One part is to do two jobs at the open end of a robot's battery channel: stop the pack, and hold the power button beside it.

Datum: u outward from the channel's end, y backward from a line 35 mm behind the outer face of its front wall, z up from the underside of its 2 mm floor.
- Floor: countersunk M2.5 holes at u = −8, y = 8 and 28; screws come from above. Its edge is notched 2.5 mm deep from y = 0.5 to 35.5.
- Stop: a flat face at u = 0 for a foam pad, y = 3 to 33, z = 6.5 to 14.5.
- Pack: 270 g, pressing on the pad when the robot lies on that side.
- Button: M12 body, facing forward, seat centre at u = 12, y = −4, z = 5. Its cap is 17.5 mm across. Pressed with up to 30 N.
- Six a year.

The three faces, under the floor, across the end and round to the button, all follow from one flat blank with two bends. It is laser cut and folded from 2 mm 5052-H32.

The end wall stands at u = 0 to 2 and rises to z = 14.5, the top of the pad. Its lower bend passes through the notch in the floor. The 32 mm wide flange below reaches 15 mm in from the wall's outer face and carries two clinch nuts, so the screws can be driven from inside the channel.

The button's lug bends outward from the wall's front edge, with a 12.2 mm hole and rounded outer corners. The hole's edge is only 1.9 mm from the start of the bend, where folding pulls it out of round, so it is laser cut at 10 mm and opened to 12.2 mm after folding. Its bend is 11.5 mm high. A 30 N push, 11 mm from the wall's middle, gives 330 N mm there, or 43 MPa, well under the roughly 190 MPa at which this sheet yields.

The part in CadQuery (millimetres):

```python
"""Button bracket. Screwed under the battery box's floor: the pack's end stop, with a lug for the power button; z = 0 is the end wall's outer face (the brief's u = 2) and z points inward; x points backward (the brief's y); y points up, with the floor's underside at y = 83.5."""

import cadquery as cq

SHEET = 2
BEND_R = SHEET  # inside radius
NUT_HOLE = 4.2
FORK = 20.5
YAW_Z = 52.5
YAW_HIGH = YAW_Z + FORK
WAIST_H = 10.5
BOX_W = 116
BOX_Z = YAW_HIGH + WAIST_H
BUTTON_AT = (-70, -4, 88.5)
BUTTON_SCREWS = [(-50, 8), (-50, 28)]
STOP_X, STOP_Y, STOP_TOP = BOX_W / 2, (2, 34), 98


t, (x, y, z) = SHEET, BUTTON_AT
front, low, middle, length = y + 2 * t, BOX_Z + t, sum(STOP_Y) / 2, STOP_Y[1] - STOP_Y[0]
edge = STOP_X + t  # the box's centre, along z

# End wall
wall = (
    cq.Workplane("XY")
    .polyline([
        (front, low + 1), (STOP_Y[0], low + 1), (STOP_Y[0], low),
        (STOP_Y[1], low), (STOP_Y[1], STOP_TOP), (front, STOP_TOP),
    ])
    .close()
    .extrude(t)
    .edges("|Z and >X and >Y").fillet(3)
)

# Flange under the floor, with its bend
floor_bend = (
    cq.Workplane("XZ", origin=(middle, low, 0))
    .moveTo(0, t / 2)
    .rect(length, t)
    .revolve(90, (0, BEND_R + t), (-1, BEND_R + t))
)
flange_start, flange_end = BEND_R + t, BUTTON_SCREWS[0][0] + 5 + edge
flange = (
    cq.Workplane("XZ", origin=(0, BOX_Z, 0))
    .moveTo(STOP_Y[0], flange_start)
    .rect(length, flange_end - flange_start, centered=False)
    .pushPoints([(b, a + edge) for a, b in BUTTON_SCREWS])
    .circle(NUT_HOLE / 2)
    .extrude(t)
    .edges("|Y and >Z").fillet(2)
)

# Button lug, with its bend
high, level = STOP_TOP - low - 1, (STOP_TOP + low + 1) / 2
lug_bend = (
    cq.Workplane("YZ", origin=(front, level, 0))
    .moveTo(0, t / 2)
    .rect(high, t)
    .revolve(90, (0, -BEND_R), (-1, -BEND_R))
)
button_z = x + edge
lug = (
    cq.Workplane("YZ", origin=(front - BEND_R, 0, 0))
    .polyline([
        (z - 8.5, -BEND_R), (STOP_TOP, -BEND_R),
        (z + 8.5, button_z - 8.5), (z - 8.5, button_z - 8.5),
    ])
    .close()
    .moveTo(z, button_z)
    .circle(12.2 / 2)
    .extrude(-t)
    .edges("|X and <Y and >Z").fillet(4)
    .edges("|X and <Z").fillet(8)
)

result = wall.union(floor_bend).union(flange).union(lug_bend).union(lug)
```
